Design the crank that drives a palletizing robot's forearm. Datum: the shoulder axis, with X rearward, Y up, and Z zero in the push rod's middle plane.

- Reducer: output face at Z −180, 290 mm register, eighteen M16 screws on a 240 circle. Your part closes its grease room.
- Support bearing, 55 × 100 × 31, on the same axis, Z −118 to −87.
- Push rod: eye 62 wide and 108 across, on a pin at (355, 308) with 50 mm ends. One end is a sleeve, whose 88 mm flange seats at Z −67 with four M6 screws on a 72 circle.
- Counterweight, about 95 kg: flat seat at X 458, centred on Y 236, Z −80, with a 12 mm dowel in the centre and four M16 screws, 48 apart along Y and 34 along Z.
- End buffers: one of 100 mm, 250 mm out on the line at 152°, Z −114; one of 52 mm at about (232, 183), Z −10.
- Lower arm: turns on the same axis, with its foot's face at Z −61, and carries the 52 mm buffer. Its shaft for the support bearing has a 178 mm flange that reaches Z −74, with screw heads to Z −84, and ends at Z −121.
- Gauge pin, 8 mm, for the drive's zero: enters your part's rim radially at 239°, Z −170.

Peak torque is 14.4 kN m. Rod and crank close to 18°, which puts up to 99 kN in the rod. The large buffer pushes with 58 kN. Dusty hall; 150 a year.

Rod, bearing, reducer, weight and buffers all meet in one piece, so I cast it. Ductile iron bears the bending, and a sand mould suits 150 a year.

The worst load is 94 kN along the crank, 92 mm beside the middle of its web. That bends the web with 8.6 kN m. At its narrowest it is about 158 × 52 mm, less a fixing hole, and with the pull itself sees some 140 MPa.

The rod's pin is held on both sides. A fork with a 72 mm gap leaves 5 mm beside the eye, and both prongs are bored in line to 50 mm.

The hub is 310 mm across. Its face has the reducer's register and an O-ring groove, its rim has a drain, and the bearing's seat lies behind the face. A spur with a flat radial face meets the large buffer, and a lug on the web meets the small one.

The mould parts through the web, with cores for the fork, the head's pockets and the hub. The wall between the fork's gap and the deep pocket under it is 10 mm thick. With that pocket's end 6 mm higher, at (388, 222), it would be only 4 mm, too thin to cast soundly between two cores.

The model, in build123d:

```python
"""Crank."""

import math
from collections import namedtuple
from functools import cache
from build123d import *

O = (0, 0, 0)
FLIP = Rot(180, 0, 0)
ALONG_X = Rot(0, 90, 0)
PITCH = {3: 0.5, 4: 0.7, 5: 0.8, 6: 1, 8: 1.25, 10: 1.5, 12: 1.75, 16: 2, 20: 2.5}  # ISO 261 coarse
CLEAR = {3: 3.4, 4: 4.5, 5: 5.5, 6: 6.6, 8: 9, 10: 11, 12: 13.5, 16: 17.5, 20: 22}  # ISO 273 medium
STOCK = 4  # on the machined faces of castings
DRAFT = 1.5
LEAD = 0.8  # lead-in chamfer of seats and shaft ends
ROUGH_BREAK = 1
BITE = 0.03  # off a seat that a bearing is pressed into, N7
FIXTURE_D = 8  # holes by which castings are screwed down for milling
RING_DEPTH = 0.8  # of an O-ring's groove, in cords
Cut = namedtuple("Cut", "kind at way d depth")


def polar(radius, angle, centre=(0, 0)):
    return (centre[0] + radius * math.cos(math.radians(angle)), centre[1] + radius * math.sin(math.radians(angle)))


def circle_of(count, diameter, start=0):
    return [polar(diameter / 2, start + 360 * k / count) for k in range(count)]


def grid_of(xs, ys):
    return [(x, y) for x in xs for y in ys]


def both(size, middle=0):
    return (middle - size, middle + size)


def cuts(kind, d, depth, z=0, spots=((0, 0),)):
    """Features of one size, worked downward from the height z."""
    return [Cut(kind, Vector(x, y, z), Vector(0, 0, -1), d, depth) for x, y in spots]


def ring_cuts(ring, z=0):
    """The groove of an O-ring (bore, cord) in a face: it squeezes the cord by a fifth."""
    return cuts("ring", ring[0], RING_DEPTH * ring[1], z)


def rim_cuts(z=0):
    return cuts("rim", 0, ROUGH_BREAK, z)


def ring_width(depth):
    return round(depth / RING_DEPTH) + 1


def placed(features, *places):
    return [f._replace(at=(p * Pos(f.at)).position, way=(p * Pos(f.way)).position - p.position) for p in places for f in features]


CRANK = 470
FOREARM_POSE = 219
CRANK_POSE = 41
FOREARM_ZERO = 180
GAUGE_D = 8
CRANK_PIN = polar(CRANK, CRANK_POSE)
Reducer = namedtuple("Reducer", "carrier_d nose body_d flange_d flange_from flange_to length carrier_l input_d input_to ratio")
SHOULDER_REDUCER = Reducer(290, 12, 345, 395, 110, 145, 160, 130, 60, 182, 142.44)  # RV-700N size
SHOULDER_CARRIER_BOLTS = circle_of(18, 240, 10)
HUB_RING = (270, 3)
DRAIN_D = 6.5


def drain_cuts(length):
    return cuts("drill", DRAIN_D, length) + cuts("tap", 8, 19) + cuts("cone", 8, 3)


EYE_GAP = 36
FORK_HALF = 67
FAR_CHEEK = -290


def bearing_seat(bearing, circlip, z, depth, through):
    """A seat with a shoulder under the outer ring and a circlip over it."""
    return [*cuts("seat", bearing[1] - BITE, depth, z), *cuts("bore", bearing[1] - 8, through - depth, z - depth),
            *cuts("groove", circlip[1], circlip[2] + 0.15, z - depth + bearing[2] + circlip[2] + 0.15)]


FORK_BORE, FORK_SCREWS = 50, circle_of(4, 72, 45)
FORK_CUTS = [*cuts("face", 110, STOCK, FORK_HALF), *cuts("line", FORK_BORE, 2 * FORK_HALF, FORK_HALF), *rim_cuts(FORK_HALF),
             *placed(cuts("tap", 6, 14, FORK_HALF, FORK_SCREWS), FLIP)]
CRANK_STOP_SIDE = -114
SPUR_ANGLE = 152
HUB_PORT_Z = -10
GAUGE_ANGLE = 200
ARM_HUB_D = 310
PILOT_H = 6
SUPPORT_BEARING = (55, 100, 31)
SUPPORT_CIRCLIP = (91.5, 103.5, 3)
SUPPORT_BOSS_D = 132
SUPPORT_BOSS_SIDE = -78
SUPPORT_SEAT_DEPTH = 40
HUB_FACE_CUTS = [*cuts("face", ARM_HUB_D + 14, STOCK, PILOT_H), *cuts("seat", SHOULDER_REDUCER.carrier_d, PILOT_H, PILOT_H),
                 *cuts("tap", 16, 34, 0, SHOULDER_CARRIER_BOLTS), *ring_cuts(HUB_RING), *rim_cuts(PILOT_H)]
SUMP_D = 180
SUMP_DEPTH = 14
HUB_DRAIN_CUTS, HUB_GAUGE_CUTS = drain_cuts((ARM_HUB_D - SUMP_D) / 2 + 2), cuts("ream", GAUGE_D, 14)


def on_hub_rim(angle, side):
    return Rot(0, 0, angle) * Pos(ARM_HUB_D / 2 + 1, 0, side) * ALONG_X


CRANK_IN, CRANK_OUT, CRANK_FACE = -66, -118, FAR_CHEEK + SHOULDER_REDUCER.flange_from
WEIGHT_X = 458
WEIGHT_IN = -42
CRANK_LINE = [(0, 0, 150), (400, 190, 40), (*CRANK_PIN, 60), (130, 290, -130)]
CRANK_HEAD_LINE = [(300, 205, 34), (375, 205, 34), (424, 270, 28), (*CRANK_PIN, 70)]
CRANK_POCKETS = [([(298, 210, 18), (388, 216, 18)], 42), ([(298, 210, 18), (388, 216, 18), (390, 270, 18), (318, 280, 18)], -80)]  # with their floors; the deep one leaves 10 mm under the fork's gap
CRANK_STOP_LINE = [(252, 156, 22), (296, 202, 16)]  # meets the buffer on the lower arm's foot
SPUR_LINE = [(70, -75, 50), (288, -26, 12), (288, -12, 12), (100, -12, 12)]
CRANK_PAD_Y, CRANK_PAD_H = 236, 92
ON_WEIGHT = Pos(WEIGHT_X, CRANK_PAD_Y, (WEIGHT_IN + CRANK_OUT) / 2) * Rot(0, 90, 0)
WEIGHT_SCREWS = grid_of(both(17), both(24))
CRANK_FIXTURE = [(190, 10), (160, 120), (300, 130)]
CRANK_PARTING, ON_CRANK_DRAIN = CRANK_OUT + 20, on_hub_rim(260, CRANK_FACE - HUB_PORT_Z)
CRANK_CUTS = [
    *placed(HUB_FACE_CUTS, Pos(0, 0, CRANK_FACE) * FLIP),
    *bearing_seat(SUPPORT_BEARING, SUPPORT_CIRCLIP, SUPPORT_BOSS_SIDE, SUPPORT_SEAT_DEPTH, SUPPORT_SEAT_DEPTH + 7),
    *placed(HUB_DRAIN_CUTS, ON_CRANK_DRAIN), *placed(HUB_GAUGE_CUTS, on_hub_rim(GAUGE_ANGLE + FOREARM_POSE - FOREARM_ZERO, CRANK_FACE - HUB_PORT_Z)),
    *placed(FORK_CUTS + placed(cuts("bore", 94, 2 - CRANK_OUT - FORK_HALF, 2 - CRANK_OUT), FLIP), Pos(*CRANK_PIN)),
    *placed(cuts("tap", 16, 34, 0, WEIGHT_SCREWS) + cuts("ream", 12, 16), ON_WEIGHT),
    *cuts("fixture", FIXTURE_D, CRANK_IN - CRANK_OUT, CRANK_IN, CRANK_FIXTURE),
]


def outline(circles, inset=0):
    """A face bounded by arcs of the given circles and the tangents between them."""
    circles = [(Vector(x, y), r - inset) for x, y, r in circles]
    runs = []
    for (a, ra), (b, rb) in zip(circles, circles[1:] + circles[:1]):
        way = (b - a).normalized().rotate(Axis.Z, math.degrees(math.asin((ra - rb) / (b - a).length)))
        out = Vector(way.Y, -way.X)
        runs.append((a + out * ra, b + out * rb, way))
    with BuildSketch() as sketch:
        with BuildLine():
            for (start, end, way), following in zip(runs, runs[1:] + runs[:1]):
                Line(start, end)
                TangentArc(end, following[0], tangent=way)
        make_face()
    face = sketch.face()
    return face if face.normal_at().Z > 0 else -face


def slab(circles, z0, z1, edge=0, inset=0):
    """A cast plate with rounded edges."""
    with BuildPart() as plate:
        extrude(Pos(0, 0, min(z0, z1)) * outline(circles, inset), abs(z1 - z0))
        if edge:
            fillet(plate.edges().group_by(Axis.Z)[0] + plate.edges().group_by(Axis.Z)[-1], edge)
    return plate.part


def drafted(circles, parting, *heights, edge=0, draft=2):
    """A cast plate that narrows from its parting to each height."""
    with BuildPart() as plate:
        for z in heights:
            extrude(Pos(0, 0, parting) * outline(circles), z - parting, taper=draft)
        if edge:
            fillet([e for e in plate.edges() if any(abs(e.center().Z - z) < 0.01 for z in heights)], edge)
    return plate.part


def rod(d, z0, z1, spot=(0, 0)):
    return Pos(*spot, min(z0, z1)) * Solid.make_cylinder(d / 2, abs(z1 - z0))


def spun(points, rounds=()):
    """A solid of revolution about Z from (radius, z) corners; rounds are (corner's number, radius)."""
    with BuildPart() as solid:
        with BuildSketch(Plane.XZ) as profile:
            Polygon(*points, align=None)
            for k, radius in rounds:
                fillet(profile.vertices().sort_by_distance((*points[k], 0))[0], radius)
        revolve(axis=Axis.Z)
    return solid.part


def boss(d, z0, z1, spot=(0, 0), parting=0):
    """A cast boss, d across at the end that lies further from the parting."""
    reach = max(abs(z0 - parting), abs(z1 - parting))
    heights = [z0, parting, z1] if z0 < parting < z1 else [z0, z1]
    side = [(d / 2 + (reach - abs(z - parting)) * math.tan(math.radians(DRAFT)), z) for z in heights]
    return Pos(*spot) * spun([(0, z0), *side, (0, z1)])


def pitch_of(feature):
    return 1.5 if feature.kind == "fine tap" else PITCH[feature.d]


def tap_drill(feature):
    return round(feature.d - pitch_of(feature), 1)


@cache
def cutter(kind, d, depth):
    r, point = d / 2, 0.6  # a drill's point is 0.6 of its radius long
    if kind == "face":
        return rod(d, 0, depth + 1)
    if kind == "ring":
        return spun([(r, -depth), (r + ring_width(depth), -depth), (r + ring_width(depth), 0.2), (r, 0.2)])
    if kind == "mouth":
        return spun([(0, 0.2), (r + depth + 0.2, 0.2), (r - 0.2, -depth - 0.2), (0, -depth - 0.2)])
    if kind == "groove":
        return rod(d, -depth, 0)
    if kind in ("seat", "line"):
        floor = [(r, -depth), (0, -depth)] if kind == "seat" else [(r, LEAD - depth), (r + LEAD + 0.2, -depth - 0.2), (0, -depth - 0.2)]
        return spun([(0, 0.2), (r + LEAD + 0.2, 0.2), (r, -LEAD), *floor])
    if kind in ("tap", "fine tap"):
        thread = Cut(kind, O, O, d, depth)
        core, floor = tap_drill(thread) / 2, -depth - 2 * pitch_of(thread)
        return spun([(0, 1), (r, 1), (r, -depth), (core, -depth), (core, floor), (0, floor - point * core)])
    if kind == "sink":  # for ISO 10642 heads
        return spun([(0, 0), (1.13 * d, 0), (CLEAR[d] / 2, CLEAR[d] / 2 - 1.13 * d), (CLEAR[d] / 2, -depth - 1), (0, -depth - 1)])
    if kind == "cone":  # the same, in the mouth of a thread
        return spun([(0, 0), (1.13 * d, 0), (0, -1.13 * d)])
    if kind == "bore":
        return rod(d, -depth, 0.2)
    return spun([(0, 1), (r, 1), (r, -depth - 1), (0, -depth - 1 - point * r)])


def machine(features):
    """Cuts faces, then seats, then holes in the piece that is being built."""
    for kinds in (("face",), ("bore",), ("seat", "line"), ("groove", "ring", "drill", "fixture", "ream", "sink", "tap", "fine tap"), ("cone", "mouth")):
        tools = [Plane(f.at, z_dir=-f.way).location * cutter(f.kind, f.d, f.depth) for f in features if f.kind in kinds]
        if tools:
            add(tools, mode=Mode.SUBTRACT)


def rim_of(piece, feature):
    """The outline of the flat face that lies round a feature."""
    level = [face.outer_wire() for face in piece.faces().filter_by(Axis(O, feature.way)) if abs((face.center() - feature.at).dot(feature.way)) < 0.01]
    return max((wire for wire in level if Face(wire).is_inside(feature.at, 0.01)), key=lambda wire: wire.length)


def rim_cutter(piece, feature):
    """The chamfer round a boss, or round bosses that run into one another."""
    size, arcs = feature.depth, rim_of(piece, feature).edges().filter_by(GeomType.CIRCLE)
    bosses = [(Plane(centre, z_dir=-feature.way).location, r) for centre, r in {arc.arc_center: arc.radius for arc in arcs}.items()]
    with BuildPart() as ring:
        add([place * rod(2 * r + 0.6, -size - 0.2, 0.2) for place, r in bosses])
        add([place * spun([(0, -size - 1), (r + 1, -size - 1), (r - size - 1, 1), (0, 1)]) for place, r in bosses], mode=Mode.SUBTRACT)
    return ring.part


def finished(skin, cores, features):
    """A casting: its skin, less what the cores keep open, machined."""
    with BuildPart() as piece:
        add(skin)
        for core in cores:
            add(core, mode=Mode.SUBTRACT)
        machine(features)
        rims = [rim_cutter(piece, f) for f in features if f.kind == "rim"]
        if rims:
            add(rims, mode=Mode.SUBTRACT)
    return piece.part


def inset(circles, by):
    return [(x, y, r - by) for x, y, r in circles]


def crank_skin():
    pad = [(x, y, 4) for x, ys in ((WEIGHT_X, both(CRANK_PAD_H / 2 - 3, CRANK_PAD_Y)), (WEIGHT_X - 66, both(3 - CRANK_PAD_H / 2, CRANK_PAD_Y))) for y in ys]
    with BuildPart() as crank:
        add(drafted(CRANK_LINE, CRANK_PARTING, CRANK_IN, CRANK_OUT, edge=10))
        add(drafted(inset(CRANK_HEAD_LINE, -2), CRANK_PARTING, FORK_HALF - 2, CRANK_OUT - 2, edge=10, draft=1.2))
        add(drafted(inset(CRANK_STOP_LINE, -1.5), CRANK_IN - 15, 12, edge=6, draft=1.2))
        add(boss(ARM_HUB_D, CRANK_FACE - PILOT_H - STOCK, CRANK_PARTING, parting=CRANK_PARTING))
        add(Rot(0, 0, SPUR_ANGLE) * drafted(SPUR_LINE, CRANK_PARTING, *both(36, CRANK_STOP_SIDE), edge=5, draft=1.2))
        add(boss(92, 0, FORK_HALF + STOCK, CRANK_PIN))
        add(drafted(pad, CRANK_PARTING, WEIGHT_IN, CRANK_OUT + 1, draft=1.2))
        add(spun([(0, CRANK_IN + 1), (130, CRANK_IN + 1), (124, CRANK_FACE + 52), (0, CRANK_FACE + 52)], [(2, 10)]), mode=Mode.SUBTRACT)
        add(boss(SUPPORT_BOSS_D, CRANK_FACE + 40, SUPPORT_BOSS_SIDE, parting=CRANK_FACE))
        add(boss(SUPPORT_BEARING[1] - 4 * STOCK, SUPPORT_BOSS_SIDE - SUPPORT_SEAT_DEPTH, CRANK_IN), mode=Mode.SUBTRACT)
        add([boss(d, CRANK_FACE - 20, CRANK_FACE + depth, parting=CRANK_FACE - 20)
             for d, depth in ((SHOULDER_REDUCER.carrier_d - 2 * STOCK, -STOCK), (SUMP_D + STOCK, SUMP_DEPTH))], mode=Mode.SUBTRACT)
    return crank.part


def crank_cores():
    gap = Pos(*CRANK_PIN) * slab([(-100, -54, 10), (100, -54, 10), (100, 80, 10), (-100, 80, 10)], -EYE_GAP, EYE_GAP, 6)
    pockets = [drafted(inset(line, -2 - k), CRANK_OUT - 20, floor, edge=6, draft=1) for k, (line, floor) in enumerate(CRANK_POCKETS)]
    return [gap, *pockets, boss(84, CRANK_OUT - 20, -FORK_HALF - STOCK, CRANK_PIN, CRANK_OUT - 20)]


with BuildPart() as crank:
    add(finished(crank_skin(), crank_cores(), []))
    split(bisect_by=Plane.YZ.offset(WEIGHT_X), keep=Keep.BOTTOM)

result = finished(crank.part, [], CRANK_CUTS)
```
